Pressed on a small motor's shaft, this worm is the first stage of a cleaning pad's drive and must hold the pad still when power is off. Measured along the shaft from the motor's face, the knurled 2.3 mm shaft ends at 21 mm, an acetal wheel of 54 teeth, module 0.6, stands at 18.8 mm with its axis 19.8 mm aside, and a 3 x 7 x 3 mm ball bearing lies at 32 to 35 mm, with a fixed fork of 5.6 mm opening just before it. It turns at 6700 rpm in grease and thrusts up to 24 N either way, which the bearing must take because the motor's shaft floats by 0.6 mm; 60,000 a year.

Holding without power asks for a small lead angle. A single start of module 0.6 on a 7.2 mm pitch diameter gives atan(0.6 / 7.2) = 4.8°, which a greased acetal wheel can't drive back.

Free-cutting brass is turned from bar. Bore, thread and journal are cut in one holding, so they run true to each other at 6700 rpm. The bore is 2.27 mm, a 0.03 mm press on the shaft. It starts 9 mm from the motor and holds 12 mm of shaft.

The thread is 16 mm long, with bevelled ends, and its wheel stands near the middle. Beyond it a 4.2 mm neck passes the fork and ends in a shoulder for the bearing's inner ring, which takes thrust away from the motor. The journal is 2.98 mm, which leaves room for the retaining compound that carries the thrust the other way. The thread is thinned by 0.06 mm for backlash.

The model, in CadQuery:

```python
"""Worm."""

from math import cos, pi, radians, sin, tan
import cadquery as cq

WORM_M = 0.6
WORM_D = 7.2
WORM_L = 16
WORM_FROM = 9
WORM_THINNED = 0.06
SPUR_M = 0.8
PINION_TEETH = 12
GEAR_TEETH = 58
LEAD = pi * WORM_M
CENTRES, IDLER_ANGLE = SPUR_M * (PINION_TEETH + GEAR_TEETH) / 2, -57
IDLER = (CENTRES * cos(radians(IDLER_ANGLE)), CENTRES * sin(radians(IDLER_ANGLE)))
MOTOR_X = -3.5
TIP_BORE = 3
TIP_W = 3
TIP_X = 28.5
MOTOR_SHAFT = 2.3
WORM_TIP, WORM_ROOT, WORM_BORE, WORM_LEAD_IN = WORM_D / 2 + WORM_M, WORM_D / 2 - 1.25 * WORM_M, MOTOR_SHAFT - 0.03, 0.3
WORM_BORE_L, WORM_DRILL, WORM_DRILLED, WORM_NECK, WORM_SHOULDER, JOURNAL_D = 12.5, 2.1, 14, 4.2, TIP_X - MOTOR_X - WORM_FROM, TIP_BORE - 0.02  # the journal leaves room for its bond


def turned(points):
    return cq.Workplane("XZ").polyline(points).close().revolve(360, (0, 0, 0), (0, 1, 0))


groove_width = lambda r: LEAD / 2 + WORM_THINNED + 2 * (r - WORM_D / 2) * tan(radians(20))
GROOVE_AT = (IDLER[0] - MOTOR_X - WORM_FROM) % LEAD  # a groove faces +x here, and so again at the wheel


def make_worm():
    """Single start, right hand, along z from 0. It is pressed on to a gauge on the motor's face, so that the armature floats and the bearing on its tip takes the thrust."""
    groove = [(r, side * groove_width(r) / 2) for r, side in ((WORM_ROOT, -1), (WORM_TIP + 0.1, -1), (WORM_TIP + 0.1, 1), (WORM_ROOT, 1))]
    helix = cq.Workplane(obj=cq.Wire.makeHelix(LEAD, LEAD, WORM_D / 2))
    one_turn = cq.Workplane("XZ").polyline(groove).close().sweep(helix, isFrenet=True, clean=False)
    hole, neck, journal, end = WORM_BORE / 2, WORM_NECK / 2, JOURNAL_D / 2, WORM_SHOULDER + TIP_W
    worm = turned([(hole + WORM_LEAD_IN, 0), (WORM_TIP - WORM_M, 0), (WORM_TIP, WORM_M), (WORM_TIP, WORM_L - WORM_M), (WORM_TIP - WORM_M, WORM_L), (neck, WORM_L),
                   (neck, WORM_SHOULDER), (journal, WORM_SHOULDER), (journal, end - WORM_LEAD_IN), (journal - WORM_LEAD_IN, end), (0, end), (0, WORM_DRILLED),
                   (WORM_DRILL / 2, WORM_DRILLED - 0.3 * WORM_DRILL), (WORM_DRILL / 2, WORM_BORE_L), (hole, WORM_BORE_L), (hole, WORM_LEAD_IN)]).rotate((0, 0, 0), (0, 0, 1), 70)
    for k in range(-2, int(WORM_L / LEAD) + 1):
        worm = worm.cut(one_turn.translate((0, 0, GROOVE_AT + k * LEAD)), clean=False)
    return worm


result = make_worm()
```
